One pulley leads the saw's wire to the first groove of the rollers, and another takes it from the last. Each needs a holder on its own round bar, which is 29.96 mm thick and stands 470 mm out of the frame's wall.

The pulley's axis is 185 mm from the wall on one bar and 430 mm on the other, and must be adjustable along the bar. It crosses the bar's axis squarely and leans 20° from the vertical, which is set at assembly. The wire runs in a plane 57 mm from the bar's axis.

The pulley turns on a shoulder screw with an M10 thread 16 mm long. The shoulder seats 17 mm short of the wire's plane. The wire pulls with 30 N along the bar and 30 N across it. Oil and grit drip on everything here.

One design should serve both bars; we build 60 a year.

Two settings are wanted, along the bar and round it, and a plain bore with one set screw gives both. The wire's pull across the bar turns the holder with 30 N x 57 mm = 1.7 N m. At a friction of 0.15, a screw force of about 0.4 kN holds that and the pull along the bar, and an M8 gives far more.

With loads so small, 6061 is enough, and it is quickly milled from a block. The block is 36 mm long, more than the bar's thickness, so it hardly tilts as it slides. One mouth of the bore is chamfered.

The seat for the pulley lies 40 mm from the bar's axis, which leaves 25 mm of metal over the 30 mm bore. The M10 thread runs through it, and its screw ends 9 mm short of the bar. The set screw has a side wall of 12 mm for its thread. The holder fits the other bar turned round.

The model, in CadQuery:

```python
"""Bar clamp. Slides along the guide bar to the first or last groove of the rollers.
z = 0 is the pulley's seat, and the bar's axis runs along x, 40 mm below it."""

import cadquery as cq

POST_D = 30
AXLE_THREAD = 10
BAR_DROP = 40

clamp = (
    cq.Workplane("XY", origin=(0, 0, -BAR_DROP - 25))
    .box(36, 54, BAR_DROP + 25, centered=(True, True, False))
    .edges("|X")
    .fillet(4)
)

# Bore for the guide bar, chamfered at one mouth
bar = cq.Workplane("YZ", origin=(-18, 0, -BAR_DROP)).circle(POST_D / 2).extrude(36)
clamp = clamp.cut(bar)
clamp = clamp.faces(">X").edges("%CIRCLE").edges(cq.selectors.RadiusNthSelector(-1)).chamfer(1)

# Thread for the pulley's axle
axle = cq.Workplane("XY").circle(AXLE_THREAD / 2).extrude(-30)
clamp = clamp.cut(axle)

# Thread for the M8 set screw
set_screw = cq.Workplane("XZ", origin=(0, 27, -BAR_DROP)).circle(8 / 2).extrude(15)
clamp = clamp.cut(set_screw)

result = clamp
```
